A toy's track drive has four inner reductions. This double gear takes the third and drives the fourth, running free on a fixed 2.0 mm steel pin. Its neighbours turn on a parallel axis 10.5 mm away. Heights are along the pin, in mm.

- Driven by a 10-tooth pinion, module 0.5, shift +0.3, whose teeth reach from -0.4 to 2.1.
- Drives a nylon gear of 25 teeth, module 0.6, shift -0.4, from 2.3 to 6.0; nothing wider than a pinion can pass that gear.
- Other parts on the pin end at -0.2 and begin at 6.2.
- All teeth have a 20 degree pressure angle.
- About 305 rpm running, greased, both ways. A stall puts 49 mN m through it.
- 100,000 a year.

Both tooth counts follow from the 10.5 axis distance: 32 at module 0.5 and 10 at module 0.6. The large gear is 1.9 wide, so it clears the nylon gear at 2.3. The small one runs the whole length of 6.0, which covers all 3.7 of its partner and leaves 0.2 of play at each end.

A stall puts 49 / 3 = 16 N on the small teeth. Over 3.7 x 0.6, with a form factor near 0.3, that is 24 MPa. Acetal takes it, and slides well on both nylon and steel. A shift of +0.4 keeps the ten teeth from being undercut at the root and matches the partner's -0.4.

The bore is 2.1, a free fit on the pin, with 1.4 of material under the small teeth. Both gears are moulded as one piece, so no joint has to carry the torque. All of it draws out of one mould half, gated on the flat face near the bore.

The part in CadQuery (millimetres):

```python
"""Third gear."""

import math
import cadquery as cq

FINE_MODULE = 0.5
SPUR_TEETH = 32
SHIFT = 0.3
LAST_MODULE = 0.6
LAST_TEETH = 10
LAST_SHIFT = 0.4
STEEL_PIN = 2
GEAR_STEP = 2.3
SPUR_W = 1.9
LAST_FACE = 3.7


def polar(r, angle):
    return r * math.cos(math.radians(angle)), r * math.sin(math.radians(angle))


def teeth(module, count, shift=0.0, addendum=1.0, backlash=0.16):
    """An involute gear of 20 degrees with a tooth on +x; the backlash is in modules."""
    pitch = module * count / 2
    pressure = math.radians(20)
    base, tip, root = pitch * math.cos(pressure), pitch + module * (addendum + shift), pitch - module * (1.25 - shift)
    involute = lambda a: math.tan(a) - a
    thick = module * (math.pi / 2 + 2 * shift * math.tan(pressure) - backlash / 2)
    half = lambda r: math.degrees(thick / (2 * pitch) + involute(pressure) - involute(math.acos(min(base / r, 1))))
    flank = (base, 0.55 * base + 0.45 * tip, tip)
    step = 360 / count
    outline = cq.Workplane("XY").moveTo(*polar(base, -half(base)))
    for k in range(count):
        middle = k * step
        rise, fall = [[polar(r, middle + way * half(r)) for r in flank] for way in (-1, 1)]
        following = middle + step - half(base)
        outline = (
            outline.threePointArc(rise[1], rise[2])
            .lineTo(*fall[2])
            .threePointArc(fall[1], fall[0])
            .lineTo(*polar(root, middle + half(base)))
            .lineTo(*polar(root, following))
            .lineTo(*polar(base, following))
        )
    return outline.close()


def spur_teeth():
    return teeth(FINE_MODULE, SPUR_TEETH, -SHIFT, 1, 0.2)


length = GEAR_STEP + LAST_FACE
result = (
    spur_teeth()
    .extrude(SPUR_W)
    .union(teeth(LAST_MODULE, LAST_TEETH, LAST_SHIFT, 0.95, 0.2).extrude(length))
    .cut(cq.Workplane("XY").circle((STEEL_PIN + 0.1) / 2).extrude(length))
)
```
